Between a robot arm and its gripper we need a piece that carries both the gripper and a camera. Datum: centre of the arm's flange face, z toward the gripper.

The flange is ISO 9409-1-50-4-M6: 31.5 mm pilot bore, four M6 threads on a 50 mm circle at 45°, and a 6 mm dowel at x = 25, 5 mm proud. The gripper's body covers 66 x 112 mm (x by y) and is hollow, with only 2 mm free inside before its servo. It has M4 threads at (27, 50), (27, -50) and (-27, -50); behind its fourth corner the arm's wrist handle leaves no room for a driver. It must come off while your piece stays on the arm.

The camera, 90 x 25 x 25 mm, looks forward past the gripper. Its centre is at x = 112, its long side along y, with two M3 threads in its back, 45 mm apart.

Gripper and a 2 kg load give 3 N m on the flange; count on 6 in a quick stop. Damp greenhouse air. Ten a year.

Everything here bolts to one plane, so a flat plate does both jobs: 6 mm of 6061-T6, milled in two set-ups and painted. The spigot, the back face round it where the flange bears, and the dowel hole are masked: the spigot has only 0.05 mm of play and the dowel 0.1 mm, which a coat would fill.

The outline follows the gripper's 66 x 112 mm footprint and closes its hollow. A mast 64 mm wide runs out to x = 122 for the camera. On the back a spigot of 31.45 mm, 3 mm long, centres the plate in the flange, and a 6.1 mm hole passes over the dowel to set the angle.

The screws go in from both sides. The four M6 heads are countersunk in the front, because a cap head of 6 mm would touch the servo. The three M4 holes are countersunk from the back, so the gripper can be taken off with the plate still on the arm.

If one end of the plate took the full 6 N m, its section of 66 x 6² / 6 = 396 mm³ would see 15 MPa, so 6 mm is strong enough and still leaves depth for the sunk heads.

The model, in build123d:

```python
"""Tool plate."""

import math
from collections import namedtuple
from functools import cache
from build123d import *

PITCH = {2.5: 0.45, 3: 0.5, 4: 0.7, 5: 0.8, 6: 1, 8: 1.25, 10: 1.5, 12: 1, 20: 1.5, 22: 1}
CLEAR = {2.5: 2.9, 3: 3.4, 4: 4.5, 5: 5.5, 6: 6.6, 8: 9, 10: 11}
SUNK_HEAD = 2.24  # ISO 10642, in diameters
LEAD_IN = 0.5
PILOT_PLAY = 0.05
UP, DOWN = (0, 0, 1), (0, 0, -1)
FLANGE_PCD = 50
FLANGE_PILOT = 31.5
FLANGE_DOWEL = 6
TOOL_PLATE_T = 6
SPIGOT_H = 3
CAMERA_X = 112
CAMERA_HOLES = 45
MAST_W = 64
BODY = (66, 112, 42)
BODY_SCREWS = (54, 100)
Bore = namedtuple("Bore", "at along d depth kind sink", defaults=("plain", 0))  # kind: plain, tap or ream; sink: the countersink's diameter


def polar(r, angle, z=0):
    return (r * math.cos(math.radians(angle)), r * math.sin(math.radians(angle)), z)


def circle_of(pcd, count, first, z=0):
    return [polar(pcd / 2, first + 360 * k / count, z) for k in range(count)]


def corners(a, b, x=0, y=0):
    return [(x + u * a / 2, y + v * b / 2) for u in (-1, 1) for v in (-1, 1)]


def facing(at, way):
    """A place whose Z points along way."""
    return Plane(origin=tuple(at), z_dir=tuple(way)).location


def turned(section, axis=Axis.Z):
    """The solid of a half section [(radius, height), ...] about Z."""
    with BuildPart() as part:
        with BuildSketch(Plane.XZ):
            Polygon(*section, align=None)
        revolve(axis=axis)
    return part.part.solid()


def drill_depth(hole):
    return hole.depth + (2 * PITCH[hole.d] if hole.kind == "tap" else 0.5 if hole.kind == "ream" else 0)


def drill_d(hole):
    return round(hole.d - PITCH[hole.d] + 0.01, 1) if hole.kind == "tap" else hole.d - 0.2 if hole.kind == "ream" else hole.d


@cache
def hole_shape(hole):
    r, core, deep = hole.d / 2, drill_d(hole) / 2, drill_depth(hole)
    mouth = [(hole.sink / 2, 0), (r, r - hole.sink / 2)] if hole.sink else [(r, 0)]
    pilot = [(core, -hole.depth), (core, -deep)] if core < r else []
    return turned([(0, 0), *mouth, (r, -hole.depth), *pilot, (0, -deep - 0.6 * core)])


def drilled(holes):
    """The room that these holes take, each with its drill's point."""
    return [facing(h.at, -Vector(h.along)) * hole_shape(h._replace(at=0, along=0)) for h in holes]


def through(points, d, depth, along=DOWN, sunk=False):
    return [Bore(p, along, CLEAR[d], depth, "plain", SUNK_HEAD * d if sunk else 0) for p in points]


UNDER = (Align.CENTER, Align.CENTER, Align.MAX)


def tool_plate_outline():
    with BuildSketch() as outline:
        Rectangle(BODY[0], BODY[1])
        Rectangle(CAMERA_X + 10, MAST_W, align=(Align.MIN, Align.CENTER))
        fillet(outline.vertices(), 7)
    return outline.sketch


def body_screws(z):
    """At three of the gripper's corners: the wrist handle stands behind the fourth, where no driver gets in."""
    return [(x, y, z) for x, y in corners(*BODY_SCREWS) if x > 0 or y < 0]


def tool_plate_holes():
    t = TOOL_PLATE_T
    return (through(circle_of(FLANGE_PCD, 4, 45, t), 6, t + 1, sunk=True) + through(body_screws(0), 4, t + 1, UP, sunk=True)
            + through([(CAMERA_X, side * CAMERA_HOLES / 2, t) for side in (-1, 1)], 3, t + 1) + [Bore((FLANGE_PCD / 2, 0, t), DOWN, FLANGE_DOWEL + 0.1, t + 1)])


@cache
def make_tool_plate():
    with BuildPart() as plate:
        extrude(tool_plate_outline(), TOOL_PLATE_T)
        Cylinder((FLANGE_PILOT - PILOT_PLAY) / 2, SPIGOT_H, align=UNDER)
        chamfer(plate.edges().sort_by(Axis.Z)[0], LEAD_IN)
        add(drilled(tool_plate_holes()), mode=Mode.SUBTRACT)
    return plate.part


result = make_tool_plate()
```
